The shaft carries a motor's rotor and drives a belt pulley: 52 N·m, up to 6,000 rpm and a 2 kN pull at the middle of its end. Measured from the flange face, the 38 k6 end reaches 80 mm forward, with a 10 x 8 x 65 mm key from 10 to 75 mm. Behind the face come:
- a 45 mm seal lip, 1 to 9 mm;
- a 45 x 19 mm bearing, 17 to 36 mm, which must locate the shaft both ways;
- a fixed plate with a 56 mm bore, up to 47 mm;
- the rotor stack, 48 mm bore, 86 to 231 mm;
- a 35 x 17 mm bearing, 266 to 283 mm;
- an encoder wheel, 295 to 313 mm, whose taper of 1 in 10 would measure 30 mm at 294 mm and which a plate clamps from behind, through two 4.5 mm holes 16 mm apart.

The works needs 2,000 a year.

The pull bends the 38 mm end with 80 N·m where it meets the 45 mm step, in an undercut that leaves 37.2 mm: 80,000 / 5,050 = 16 MPa. Strength is ample, so fits and wear decide. The shaft is turned from quenched and tempered 42CrMo4 and ground between its own centres, so that all seats share one axis. In a bare cone at the tail, which would end 5.2 mm deep, the grinder's centre could bear on its tip: a pilot hole, 2.5 mm in diameter and 7 mm deep from the tail's face, keeps the tip free. The seal's track is hardened.

A 54 mm collar stops the front bearing on one side and the rotor stack on the other, and clears the fixed plate by 1 mm all round. A circlip groove holds the bearing from the front. The stack sits on 48.08 mm without a key: each MPa of grip carries 63 N·m at a friction of 0.12, so 1 MPa is enough.

Undercuts let the grinding wheel reach the shoulders of both bearings and of the stack. The pulley's shoulder, at the flange face, has the same undercut, 2 mm wide and 0.4 mm deep: without it, the 38 mm end couldn't be ground right up to the shoulder. The tail ends 1 mm inside the wheel's rear face, so the clamp can pull the taper tight with two M4 screws.

CAD program (CadQuery, mm):

```python
"""Shaft."""

import cadquery as cq

PITCH = {2.5: 0.45, 3: 0.5, 4: 0.7, 5: 0.8, 6: 1, 8: 1.25, 12: 1.75, 16: 1.5, 20: 1.5, 22: 1.5}
CORE = {2.5: 2.05, 3: 2.5, 4: 3.3, 5: 4.2, 6: 5, 8: 6.8, 12: 10.2, 16: 14.5, 20: 18.5}
LEAD_IN = 0.8
FRONT_L = 63
HOUSING_L = 195
HOUSING_Z = -FRONT_L
REAR_Z = HOUSING_Z - HOUSING_L
RELIEF_W, RELIEF_DEPTH = 2, 0.4  # undercut at a shoulder
FRONT_BEARING, FRONT_BEARING_Z = (45, 85, 19), -36  # 6209: bore, outside, width
REAR_BEARING = (35, 72, 17)
REAR_HUB_Z = -8
STACK_L = 145
STACK_FRONT = -86
STACK_REAR = STACK_FRONT - STACK_L
END_D, END_L, END_TAP_DEPTH = 38, 80, 28  # IEC 60072 shaft end 38 k6, centre hole DIN 332 M12
END_CENTRE_R, TAIL_CENTRE_R = 7, 3
TAIL_PILOT_D, TAIL_PILOT_DEPTH = 2.5, 7  # keeps the tip of the grinder's centre free
KEY_W = 10
KEY_L = 65
KEYWAY_DEPTH = 5
KEY_Z = 42.5
BEARING_FIT, CORE_FIT, KEY_FIT = 0.01, 0.08, 0.02  # interference
END_FIT = 0.01  # the middle of k6
COLLAR_D, CORE_D, CORE_END, SHOULDER_D, NECK_D = 54, 48, STACK_REAR - 3, 44, 34
CLIP_GROOVE_D, CLIP_GROOVE_W = 42.5, 1.85  # DIN 471 45
REAR_BEARING_Z = REAR_Z + REAR_HUB_Z - REAR_BEARING[2]
TAPER_D, TAPER_Z, TAPER_L, TAPER = 30, -294, 18, 0.1
CLAMP_SPAN = 16
CLAMP_TAP_DEPTH = 10


def drill_depth(thread, depth):
    return depth + 2 * PITCH[thread]


def shaft_steps():
    """Diameter and far end of each step, from the collar outward: the front ones, then the rear ones."""
    front = [(FRONT_BEARING[0] + BEARING_FIT, 0), (END_D + END_FIT, END_L)]
    rear = [(CORE_D + CORE_FIT, CORE_END), (SHOULDER_D, REAR_BEARING_Z + REAR_BEARING[2]), (REAR_BEARING[0] + BEARING_FIT, REAR_BEARING_Z - 1), (NECK_D, TAPER_Z)]
    return front, rear


def step_chamfer(diameter):
    """The rear bearing's lead-in runs down to the neck."""
    return (diameter - NECK_D) / 2 if diameter == REAR_BEARING[0] + BEARING_FIT else LEAD_IN


def shaft_grooves():
    """Diameter, rear flank and width of the circlip's groove and of the grinding reliefs."""
    under = 2 * RELIEF_DEPTH
    return [(END_D - under, 0, RELIEF_W), (CLIP_GROOVE_D, FRONT_BEARING_Z + FRONT_BEARING[2], CLIP_GROOVE_W), (FRONT_BEARING[0] - under, FRONT_BEARING_Z, RELIEF_W),
            (CORE_D - under, STACK_FRONT - RELIEF_W, RELIEF_W), (REAR_BEARING[0] - under, REAR_BEARING_Z + REAR_BEARING[2] - RELIEF_W, RELIEF_W)]


front, rear = shaft_steps()
tail, corners = TAPER_Z - TAPER_L, []
for steps, z, way in ((front, FRONT_BEARING_Z, 1), (rear, STACK_FRONT, -1)):
    run = [(COLLAR_D / 2, z)]
    for diameter, end in steps:
        edge = step_chamfer(diameter)
        run += [(diameter / 2, z), (diameter / 2, end - way * edge), (diameter / 2 - edge, end)]
        z = end
    corners += list(dict.fromkeys(run))[::-way]

shaft = (
    cq.Workplane("XZ")
    .polyline([(0, END_L), *corners, (TAPER_D / 2, TAPER_Z), ((TAPER_D - TAPER * TAPER_L) / 2, tail), (0, tail)])
    .close()
    .revolve(360, (0, 0), (0, 1))
)
for diameter, z, width in shaft_grooves():
    shaft = shaft.cut(cq.Workplane("XY", origin=(0, 0, z)).circle(COLLAR_D).circle(diameter / 2).extrude(width))

keyway = (
    cq.Workplane("XZ", origin=(0, END_D / 2, KEY_Z))
    .slot2D(KEY_L - KEY_FIT, KEY_W - KEY_FIT, 90)
    .extrude(KEYWAY_DEPTH)
)
shaft = shaft.cut(keyway)

shaft = (
    shaft.faces(">Z").workplane(origin=(0, 0, END_L))
    .pushPoints([(0, 0)]).cskHole(12, 2 * END_CENTRE_R, 60, END_TAP_DEPTH)
    .pushPoints([(0, 0)]).hole(CORE[12], drill_depth(12, END_TAP_DEPTH))
)
shaft = (
    shaft.faces("<Z").workplane(origin=(0, 0, tail))
    .pushPoints([(0, 0)]).cskHole(TAIL_PILOT_D, 2 * TAIL_CENTRE_R, 60, TAIL_PILOT_DEPTH)
    .rarray(CLAMP_SPAN, 1, 2, 1).hole(4, CLAMP_TAP_DEPTH)
    .rarray(CLAMP_SPAN, 1, 2, 1).hole(CORE[4], drill_depth(4, CLAMP_TAP_DEPTH))
)

result = shaft
```
